- A sliding bar that comes out of a desk's case to carry the lowered writing flap; there is one at each side.
- Datum: the case front, and the top of the rail on which the bar slides. The channel is 24 wide and 125 high, and ends 428 behind the case front.
- When home, its front end is 7 in front of the case front, level with the drawers. It comes out 199 further.
- A steel link moves it by a shoulder screw in a screw-in steel insert, M6, 10 across and 20 long. This pivot is 90 above the rail and, at home, 381 behind the case front.
- The flap lands on a felt pad, 18 across and 3 thick, stuck to the bar's top, 20 behind the front end. When the bar is home, the pad lies in a recess 3.5 deep in the channel's top, which reaches 25 behind the case front.
- Worst load: 300 N on the flap, 323 from its hinge line, which is 1 in front of the case. One bar may take it all.
- 40 to 65% humidity. 300 a year.

When the bar is out, the pad is 185.3 mm from the hinge, so it takes 300 × 323 / 185.3 = 523 N. At the case front that bends the bar with 523 × 186 = 97 Nm.

A plain mahogany board with the grain lengthways does this easily: 22 by 123.4 mm gives 1.7 MPa. Strength doesn't set the height; the channel does. The less room above the bar, the less its tip sinks. I leave 1.6 mm, since the wood may swell about 1 from the dry season to the damp, and the tip then sinks 1.6 × 186 / 224 = 1.3 mm. The width leaves 1 mm a side.

At 430 mm long, it stops 5 mm short of the channel's end when home, and keeps 224 mm in the case when out.

The only machining is an 8.5 mm hole for the insert, 42 mm from the rear end. It goes right through, so the same bar serves left and right.

The part in CadQuery (millimetres):

```python
"""Loper. The solid starts at the bar's front end (y = 0) and the top of the rail (z = 0); the linkage is reckoned from the case front and the floor."""

from math import cos, radians, sin, sqrt
import cadquery as cq

BOARD = 22
DECK_Z = 717
UNDER_Z = DECK_Z - BOARD
OPENING_H, RAIL_H = 125, 24
LEVELS = [UNDER_Z - OPENING_H - i * (OPENING_H + RAIL_H) for i in (3, 2, 1, 0)]  # the faces that drawers run on
SLANT = 54
SWING = 180 - SLANT
GAP = 1  # from the hinge pin to deck and flap
HINGE_Y, HINGE_Z = -GAP, DECK_Z + GAP
LOPER_T, LOPER_L = 22, 430
LOPER_H = OPENING_H - 1.6  # room to swell; the felt stands as much proud as this lets the tip sink, so that the flap lies level
CRANK = 145
LUG_H = 11
LINK_L = 335
PIVOT_Z = UNDER_Z - 35
INSERT_HOLE = 8.5
LIP_T = 7


def linkage(shut):
    """The link's front pivot (y, z) and the y of its pivot on the loper, with the flap raised by `shut` degrees."""
    a, out = radians(shut), LUG_H - GAP
    y, z = HINGE_Y - CRANK * cos(a) + out * sin(a), HINGE_Z + CRANK * sin(a) + out * cos(a)
    return y, z, y + sqrt(LINK_L**2 - (z - PIVOT_Z) ** 2)


PIVOT_Y = linkage(0)[2]
STROKE = linkage(SWING)[2] - PIVOT_Y
LOPER_Y = -LIP_T - STROKE

result = (
    cq.Workplane("XY")
    .box(LOPER_T, LOPER_L, LOPER_H, centered=(True, False, False))
    .faces(">X")
    .workplane(origin=(0, 0, 0))
    .pushPoints([(PIVOT_Y - LOPER_Y, PIVOT_Z - LEVELS[3])])
    .hole(INSERT_HOLE)
)
```
